Behind a moulded lock slot in a server bezel, a plate must take the pull of a cable lock. The datum is the slot's centre; the slot is 3.1 mm wide and 7.1 mm high.

- The plate lies against the moulding, which has a 6 mm high groove running crosswise behind the slot. The plate bridges this groove and closes it.
- Two plastic pegs, 2 mm in diameter, stand 7.5 mm above and below the centre. They are staked over the plate.
- A latch part moves up to 4.5 mm from the centre on one side, level with the plate.
- The lock's bar, 3 mm wide, turns crosswise behind the plate and pulls with 150 N.

The lock standard asks for at least 0.8 mm of steel. The moulding and groove take 2.8 mm of a wall that may be 4 mm at most. The moulded slot alone must set the opening. Quantity: 100,000 a year, indoors.

The allowed thickness is 0.8 to 1.2 mm, and bending decides within it. The plate is 8.5 mm wide, which leaves 0.25 mm to the latch, and its slot is 3.4 mm wide. That gives two rims of 2.55 mm.

Each rim carries 75 N over the 6 mm groove. At 1 mm thick the stress is 75 × (6/4 - 3/8) / (2.55 / 6) = 199 MPa, just below the roughly 215 MPa yield of stainless 304. At 0.8 mm it would be 310 MPa. The margin at 1 mm is thin and needs a pull test.

The slot of 3.4 x 7.4 mm clears the moulded one by 0.15 mm on each side. The 2.2 mm peg holes allow a shift of only 0.1 mm, so the steel never narrows the opening.

It is 21 mm long, pierced and blanked from strip, tumbled to take off the burrs, and passivated.

The part in FreeCAD (millimetres):

```python
"""Slot plate."""

import FreeCAD as App
import Part
from FreeCAD import Vector

LOCK_R = 0.5
SHEET, PLATE, PLATE_R, PLATE_SLOT = 1, (8.5, 21), 1.5, (3.4, 7.4)  # its slot clears the moulded one wherever it is staked
STAKE_Y = 7.5
STAKE_HOLE_D = 2.2


def rounded_block(size, radius):
    x, y = size
    block = Part.makeBox(x, y, SHEET, Vector(-x / 2, -y / 2, 0))
    upright = [e for e in block.Edges if abs(e.tangentAt(e.FirstParameter).z) > 0.99]
    return block.makeFillet(radius, upright)


slot = rounded_block(PLATE_SLOT, LOCK_R)

holes = [Part.makeCylinder(STAKE_HOLE_D / 2, SHEET, Vector(0, y, 0)) for y in (-STAKE_Y, STAKE_Y)]
plate = rounded_block(PLATE, PLATE_R).cut([slot] + holes)

result = plate
Part.show(result)
```
